Please design the back half of a toy robot's upper body, 150,000 a year. Heights are from the floor, x and y from the body's axis, and +y is the back.

It closes on the front half at y 0, with screws from behind at (±14.2, z 63) and (±24, z 30.5). It stands on the base at z 19, radius 32.8, with screws from below at (±11, 20.1). Between the two halves turn a neck, 15.5 across from z 63.6 up and 19 from 66.2 up, and two arm stubs, 9 across, on axes through (±30.9, 0, 58.7) that rise 30° outward. On each stub, 12.75 inward along its axis from that point, a wheel 13 across keeps the arm in against a pull of 90 N.

Under the neck turns a flange, z 60.6 to 63.5, of radius 9 on one side and 10.3 over 167° of the other. Stop it 90° each way against 0.34 N m. Below it, from z 56.2, the same ring has click teeth of radius 8.7; carry their springy clicker, screwed on from the front at x 14.3, z 53.8, against a face at y 10.35. A 28 mm speaker faces backward, its rim at y 18.3, z 41.5. A clamp holds it, with screws at (±18.7, z 41.5) into bosses that end at y 13.5. A circuit board's rear face, at y −11.4, needs backing near z 59 for 56 N.

The split at y 0 runs through the neck and both arm axes, so the shafts are laid in and half bearings do the rest. That makes this an open shell, injection moulded in ABS, 2 thick and drawn along y, with a slide for the two screw holes underneath.

The neck's stop is a rib 2.4 wide that starts 9.2 from the axis. It clears the flange's small radius and catches the large one: 0.34 N m at 9.75 mm is 35 N. Each arm has a second, inner bearing, boxed to the wall against a pull on the arm.

The speaker sits in a ring behind 37 holes of about 2.2, at 3.5 pitch. Two posts, 2.6 by 2.5, reach forward to the board and take 28 N each, or 4.3 MPa. They stand free for 11, then join the tubes of the upper screws; their steadiness is to be tested. The four rear screws lie in wells 5 across, with a 1.5 floor at the seam.

The part in CadQuery (millimetres):

```python
"""Rear torso."""

import math
import cadquery as cq

WALL = 2.0
THIN = 1.5  # screw floors, the lugs' ties and the sides of the arms' inner bearings
RIB = 1.2
DRAFT, LEAST_DRAFT = 0.8, 0.6
PLAY = 0.15  # a side, in moulded bearings and guides
LIP_H, LIP_T = 1.2, 0.9  # step joint between shells
PILOT_D = 1.8
CLEAR_D = 2.6
BOSS_D, WELL_D, TUBE_D = 4.6, 5.0, 7.2  # boss, well for the head and the tube round it
SEAM_Z = 19  # level seam and leg axes
NECK_Z = 68.2
SHOULDER = (30.9, 58.7)  # x and z of the ball's centre
SHOULDER_TILT = 30
LENS_TRAVEL = 1.5
NECK_D, NECK_END_Z = 15.5, 63.6  # hollow spigot
NECK_ROOT_D, NECK_ROOT_Z = 19, 66.2  # the spigot's thicker root
TORSO = [(19, 1.8), (24, 3), (28.7, 6.5), (31.7, 12.2), (32.9, 21), (32.4, 27.5), (31, 34), (28.4, 42), (25.3, 50), (22.1, 58), (20.1, 63), (18.3, 66.4), (16, NECK_Z)]  # radius, z
SHOULDER_FACE = -6.8  # along the shoulder axis from the ball's centre
SHOULDER_COLLAR, COLLAR_W, COLLAR_T = -12.6, 13, 1.4  # inner bearing
SHOULDER_BOSS_R = 7
STUB_D = 9
STUB_PLAY = 0.1
LENS_BACK_Y = -14.5
BOARD_POSTS = ((11, 13.6), (57.4, 59.9))  # x and z of the back's two posts behind the lamp board
TORSO_SCREWS = [(s * x, z) for x, z in ((14.2, 63), (24, 30.5)) for s in (1, -1)]
BASE_SCREWS = [(11, 20.1), (-11, 20.1)]
LUG_H, LUG_TIE_Z = 8.5, 32.5  # lugs for these; a rib ties each of the back's two to the speaker's seat
NECK_FLANGE_R, NECK_FLANGE_Z = (9, 10.3), 60.6  # click ring
NECK_TEETH_R = 8.7
NECK_TEETH_Z = 56.2
NECK_RIBS = [(-13, -7.6), (-4.3, -3.1), (-0.6, 0.6), (3.1, 4.3), (7.6, 13)]  # x of the ribs between the neck's two bearings
SPEAKER_AT = (18.3, 41.5)  # y of the rim and z
CLAMP_X, CLAMP_Y = 18.7, 13.5
GRILLE_D, GRILLE_PITCH = 2.3, 3.5
BALL = [(6.5, -6.5), (7.4, -3.5), (7.7, 0), (7, 3.6), (4.9, 6.1), (2.3, 7)]  # radius, z
CLICK_R = 6.5
CLICK_DEPTH = 1
LEAF_L = 15
CLICKER_T = 1.3
CLICKER_NOSE = 1.7
EYE = 5
CLICK_PRELOAD = 0.35
EYE_PLAY, CHEEK_T, CHEEK_LEAD = 0.03, 1, 0.3  # a side, between an eye and its cheeks; their thickness and lead-in
NECK_CLICKER_DIP = 17
BOARD_T = 1.6
SPEAKER_D = 28
BACK = (0, 1, 0)
UP = (0, 0, 1)
FLOOR_Z = TORSO[0][1]
ARM = {s: cq.Location(cq.Plane((s * SHOULDER[0], 0, SHOULDER[1]), (0, -1, 0), (s * math.cos(math.radians(SHOULDER_TILT)), 0, math.sin(math.radians(SHOULDER_TILT))))) for s in (1, -1)}
LAMP_BOARD_Y = LENS_BACK_Y + LENS_TRAVEL
CLICK_Y = CLICK_R - CLICK_DEPTH - CLICK_PRELOAD + CLICKER_NOSE  # from the axis of a click wheel of radius CLICK_R to its clicker's face
NECK_CLICK_Y = CLICK_Y + NECK_TEETH_R - CLICK_R
FLOOR_T = THIN  # under a screw's head


def polar(radius, angle):
    return radius * math.cos(math.radians(angle)), radius * math.sin(math.radians(angle))


def inset(points, by):
    """The points of an outline, moved to the left of its run."""
    out = []
    for k, (x, y) in enumerate(points):
        a, p, b = cq.Vector(points[max(k - 1, 0)]), cq.Vector(x, y), cq.Vector(points[min(k + 1, len(points) - 1)])
        run = sum(((q - r).normalized() for q, r in ((p, a), (b, p)) if q != r), cq.Vector()).normalized()
        out.append((x - by * run.y, y + by * run.x))
    return out


def rod(start, end, d, draft=DRAFT):
    """A round boss or core pin, d across at its start, widening by its draft toward its end."""
    start = cq.Vector(start)
    run = cq.Vector(end) - start
    if not draft:
        return cq.Solid.makeCylinder(d / 2, run.Length, start, run)
    return cq.Solid.makeCone(d / 2, d / 2 + run.Length * math.tan(math.radians(draft)), run.Length, start, run)


def pilot(mouth, way, depth):
    """The cored hole for a thread-forming screw."""
    return rod(mouth, cq.Vector(mouth) + cq.Vector(way) * depth, PILOT_D + 0.1, -LEAST_DRAFT)


def block(x, y, z, along="z", draft=0.0):
    """A box between two values on each axis. On the axis `along` it widens by its draft from the first value to the second."""
    spans = {"x": x, "y": y, "z": z}
    start, end = spans.pop(along)
    (u0, u1), (v0, v1) = (sorted(span) for span in spans.values())
    grow = abs(end - start) * math.tan(math.radians(draft))
    k = "xyz".index(along)
    wires = []
    for g, at in ((0, start), (grow, end)):
        corners = [(u0 - g, v0 - g), (u1 + g, v0 - g), (u1 + g, v1 + g), (u0 - g, v1 + g)]
        wires.append(cq.Wire.makePolygon([cq.Vector(*p[:k], at, *p[k:]) for p in corners], close=True))
    return cq.Solid.makeLoft(wires, True)


def about(middle, width):
    return middle - width / 2, middle + width / 2


def clipped(parts, room):
    """Bosses and ribs, ended inside a shell's wall."""
    return [part.intersect(room.val()) for part in parts]


def leaf_seat(at, depth, cheeks):
    """The boss and two close cheeks that take the eye of the neck's clicker, and keep it from swinging; the leaf lies on `at`, along x."""
    gap, top = EYE + 2 * EYE_PLAY, cheeks + CHEEK_LEAD
    room = [block(about(0, 2 * EYE), about(0, gap), z, "z", flare) for z, flare in (((0, top), 0), ((cheeks, top + 1), 45), ((0, -depth), -LEAST_DRAFT))]
    parts = [rod((0, 0, 0), (0, 0, -depth), BOSS_D),
             block(about(0, 3), about(0, gap + CHEEK_T), (0, -depth), "z", DRAFT),
             *(block(about(0, EYE), (0, s * (gap / 2 + CHEEK_T)), (top, -depth), "z", LEAST_DRAFT).cut(*room) for s in (1, -1))]
    return [part.moved(cq.Location(at)) for part in parts]


NECK_LEAF = cq.Plane((polar(LEAF_L, NECK_CLICKER_DIP)[0], NECK_CLICK_Y + CLICKER_T, NECK_TEETH_Z + 2 - polar(LEAF_L, NECK_CLICKER_DIP)[1]),
                     (polar(-1, NECK_CLICKER_DIP)[0], 0, polar(1, NECK_CLICKER_DIP)[1]), (0, -1, 0))


def torso_line(wall):
    line = inset(TORSO, wall)
    return [(line[0][0], FLOOR_Z + wall), *line[1:-1], (line[-1][0] - wall / 4, NECK_Z - wall)]


def pear(wall=0.0):
    """The plain body from the seat to the neck, or the room `wall` under its skin."""
    line = torso_line(wall)
    tangents = [cq.Vector(1, 0.1).normalized(), cq.Vector(-1, 0.45).normalized()]
    return (
        cq.Workplane("YZ")
        .moveTo(*line[0])
        .spline(line[1:], tangents=tangents, scale=False, includeCurrent=True)
        .lineTo(0, line[-1][1])
        .lineTo(0, line[0][1])
        .close()
        .revolve(360, (0, 0), (0, 1))
    )


def shoulder_boss(side, wall=0.0):
    top = SHOULDER_BOSS_R - wall * 0.65
    face = cq.Location(cq.Plane((0, 0, SHOULDER_FACE - wall * 0.9), (1, 1, 0), (0, 0, -1)))
    return cq.Solid.makeCone(top, top + 3.4, 7).moved(ARM[side] * face)


def torso_skin():
    """The pear with its shoulder bosses."""
    return (
        pear()
        .union(shoulder_boss(1))
        .union(shoulder_boss(-1))
        .edges()
        .filter(lambda e: e.geomType() == "BSPLINE" and abs(e.Center().x) > 5)  # where the bosses meet the pear
        .fillet(2.5)
    )


def torso_room(wall):
    return pear(wall).union(shoulder_boss(1, wall)).union(shoulder_boss(-1, wall))


def seam_lip(outer, inner):
    """The band of the side seams that lies between two depths under the skin."""
    a, b = torso_line(outer)[4:10], torso_line(inner)[4:10]
    return (
        cq.Workplane("XZ")
        .moveTo(*a[0])
        .spline(a[1:], includeCurrent=True)
        .lineTo(*b[-1])
        .spline(b[-2::-1], includeCurrent=True)
        .close()
        .extrude(LIP_H + (1 - outer) + 0.1)
        .intersect(cq.Workplane("XY", origin=(0, 0, 40)).box(80, 10, 12 - 2 * outer))
        .mirror("YZ", union=True)
    )


# the space behind the side seams and above the level seam
REAR = cq.Workplane("XY", origin=(0, 0, SEAM_Z)).box(80, 40, 60, centered=(True, False, False))


def base_lug(x, y):
    """A lug on a torso shell for a screw from below, cored from below."""
    return (
        cq.Workplane(obj=block(about(x, BOSS_D), (y - BOSS_D / 2, 34), (SEAM_Z - 1, SEAM_Z + LUG_H), "y", DRAFT))
        .union(block(about(x, THIN), (y - THIN, 34), (SEAM_Z + 1, LUG_TIE_Z), "y", DRAFT))
        .intersect(pear(WALL / 2))
        .intersect(REAR)
        .cut(block(about(x, BOSS_D - 2 * RIB), (y + BOSS_D / 2, math.sqrt(29.9 ** 2 - x * x) - 0.7), (SEAM_Z + LUG_H - THIN, SEAM_Z - 2), "z", 1.2))
        .cut(pilot((x, y, SEAM_Z), UP, LUG_H - RIB))
    )


def base_lip(outer, inner, height):
    """The step in the level seam. The back's rebate runs out, so that the back slides on."""
    radius = TORSO[4][0] - 0.1
    r0, r1 = radius - inner, radius - outer
    a0, a1 = about(90, 184 + 2 - 2 * outer)
    return (
        cq.Workplane("XY", origin=(0, 0, SEAM_Z - 1))
        .moveTo(*polar(r0, a0))
        .threePointArc(polar(r0, 90), polar(r0, a1))
        .lineTo(*polar(r1, a1))
        .threePointArc(polar(r1, 90), polar(r1, a0))
        .close()
        .extrude(height + 1)
    )


def torso_half():
    """The rear half of the torso, with its bearings and lugs."""
    # the shoulder's inner bearing is boxed to the wall against a pull on the arm
    collar = block((0, -16), about(0, COLLAR_W), (SHOULDER_COLLAR, SHOULDER_FACE), "x", LEAST_DRAFT)
    collar = collar.cut(block((0, -16), about(0, COLLAR_W - 2 * THIN), (SHOULDER_COLLAR + COLLAR_T, 0), "x", -LEAST_DRAFT))
    shell = torso_skin().cut(torso_room(WALL)).intersect(REAR)
    # draft on the neck's and the shoulders' faces
    shell = shell.cut(block(about(0, 40), (0, 20), (NECK_Z - 0.01, NECK_Z + 1), "y", LEAST_DRAFT))
    for s in (1, -1):
        shell = shell.cut(block((0, -8), about(0, 16), (SHOULDER_FACE - 0.01, SHOULDER_FACE + 1), "x", LEAST_DRAFT).moved(ARM[s]))
    # second bearings for the neck and the shoulders, and the ribs that carry them
    webs = [block(about(0, 40), (0, 20), (NECK_Z - WALL - 0.01, NECK_Z - WALL + 0.5), "y", LEAST_DRAFT)]
    webs += [block((0, -8), about(0, 16), about(SHOULDER_FACE - WALL * 0.9 + 0.2, 0.42), "x", LEAST_DRAFT).moved(ARM[s]) for s in (1, -1)]
    webs += [block(about(0, 40), (0, 20), (NECK_END_Z + PLAY, NECK_END_Z + PLAY + RIB - 0.1), "y", LEAST_DRAFT)]
    webs += [block(x, (0, 20), (NECK_END_Z + 0.7, NECK_Z - 0.7), "y", LEAST_DRAFT) for x in NECK_RIBS]
    webs += [collar.moved(ARM[s]) for s in (1, -1)]
    shell = shell.add(clipped(webs, torso_room(WALL / 2))).combine()
    for x, y in BASE_SCREWS:
        shell = shell.union(base_lug(x, y))
    for s in (1, -1):
        shell = shell.cut(rod((0, 0, BALL[0][1] + 0.5), (0, 0, SHOULDER_COLLAR - 1), STUB_D + 2 * STUB_PLAY, -LEAST_DRAFT).moved(ARM[s]))
    neck_root = rod((0, 0, NECK_END_Z), (0, 0, NECK_Z + 1), NECK_ROOT_D + 2 * PLAY, 0).intersect(
        block(about(0, 22), (0, 11), (NECK_ROOT_Z - 2 * PLAY, NECK_Z + 2), "y", -LEAST_DRAFT))
    return (
        shell
        .cut(rod((0, 0, NECK_END_Z - 1), (0, 0, NECK_Z + 1), NECK_D + 2 * PLAY, 0))
        .cut(neck_root)
        .cut(base_lip(WALL / 2 - 0.05, WALL + 0.3, LIP_H + 0.15))
    )


def grille():
    return [(GRILLE_PITCH * (i + j / 2), SPEAKER_AT[1] + GRILLE_PITCH * j * math.sqrt(3) / 2) for i in range(-3, 4) for j in range(-3, 4) if abs(i + j) <= 3]


rim_y, z0 = SPEAKER_AT
shell = torso_half().union(seam_lip(WALL / 2 + 0.05, WALL / 2 + 0.05 + LIP_T))

seat = rod((0, rim_y - 0.9, z0), (0, 34, z0), SPEAKER_D + 2.4).cut(
    rod((0, rim_y - 1, z0), (0, rim_y, z0), SPEAKER_D + 0.3, 0),
    rod((0, rim_y - 1, z0), (0, 35, z0), SPEAKER_D - 2.2, -DRAFT),
)
inside = [seat, *(rod((x, 0, z), (x, 34, z), TUBE_D, LEAST_DRAFT) for x, z in TORSO_SCREWS), *(rod((s * CLAMP_X, CLAMP_Y, z0), (s * CLAMP_X, 34, z0), BOSS_D) for s in (1, -1))]
inside += leaf_seat(NECK_LEAF, 10, CLICKER_T - 0.1)
inside += [block(about(0, 2 * RIB), (NECK_FLANGE_R[0] + 0.2, 22), (NECK_FLANGE_Z, NECK_END_Z + 0.7), "y", DRAFT)]  # the neck's stop
inside += [block([s * x for x in BOARD_POSTS[0]], (LAMP_BOARD_Y + BOARD_T + 0.05, 22), BOARD_POSTS[1], "y", LEAST_DRAFT) for s in (1, -1)]  # they take a push on the lens
shell = shell.add(clipped(inside, torso_room(WALL / 2))).combine()

for x, z in TORSO_SCREWS:
    shell = shell.cut(rod((x, FLOOR_T, z), (x, 34, z), WELL_D, LEAST_DRAFT)).cut(rod((x, 0, z), (x, FLOOR_T, z), CLEAR_D, 0))
for at in (NECK_LEAF.origin, (CLAMP_X, CLAMP_Y, z0), (-CLAMP_X, CLAMP_Y, z0)):
    shell = shell.cut(pilot(at, BACK, 6.3))
shell = shell.cut(cq.Compound.makeCompound([rod((x, 34, z), (x, rim_y, z), GRILLE_D - 0.2, LEAST_DRAFT) for x, z in grille()]))

result = shell
```
